A robot arm stands on a square column, made as two identical halves that meet on the plane y = 0. Please design one half. Datum is the centre of the foot plate's upper face, z up.

The foot plate is 480 mm square. The column carries a top plate 380 mm square with corners rounded 13 mm, whose underside is at z = 396 and whose upper face is at z = 415. Column and top plate must finish flush. Both plates are mild steel. Floor nuts M20 sit at x and y = ±212 and need room for a socket.

At the top plate's upper face the arm puts in up to 4.5 kN m of tilting moment, 2.4 kN sideways and 2.45 kN m of twist, reversing all day. The column stands indoors among coolant drips. We need 3,000 halves a year.

The column has to be stiff in bending and twist, and flush with a 380 mm plate. A closed thin-walled square does both with little steel. Bent in one piece it would close round the press tool, so each half is a U, 380 mm wide, 190 deep and 396 high, with two bends.

I use 5 mm S235, laser-cut and bent, which welds readily to mild steel plates. The inner bend radius of 8 mm gives 13 outside, the same as the top plate's corners.

At the foot the moment is 4.5 + 2.4 × 0.415 = 5.5 kN m. Bent across its corners, where it is weakest, the full square has a section modulus of about 660 cm³, so bending gives 8 MPa. Twist adds under 2 MPa of shear. Stress is no concern; the width is there for stiffness.

The rounded corners stay about 36 mm from the centres of the floor nuts, which leaves room for a socket. The halves are powder-coated after welding, so the coating also covers the seams.

CAD program (CadQuery, mm):

```python
"""Pedestal shell."""

import cadquery as cq

PEDESTAL_HEIGHT, PEDESTAL_SIDE, PEDESTAL_WALL, PEDESTAL_BEND = 430, 380, 5, 8
PEDESTAL_TOP_THICK = 19
PEDESTAL_FOOT_THICK = 15

PEDESTAL_HALF = PEDESTAL_SIDE / 2
SHELL_HEIGHT = PEDESTAL_HEIGHT - PEDESTAL_TOP_THICK - PEDESTAL_FOOT_THICK

inside = (
    cq.Workplane("XY")
    .box(PEDESTAL_SIDE - 2 * PEDESTAL_WALL, PEDESTAL_HALF - PEDESTAL_WALL, SHELL_HEIGHT, centered=(True, False, False))
    .edges("|Z and >Y")
    .fillet(PEDESTAL_BEND)
)

shell = (
    cq.Workplane("XY")
    .box(PEDESTAL_SIDE, PEDESTAL_HALF, SHELL_HEIGHT, centered=(True, False, False))
    .edges("|Z and >Y")
    .fillet(PEDESTAL_BEND + PEDESTAL_WALL)
    .cut(inside)
)

result = shell
```
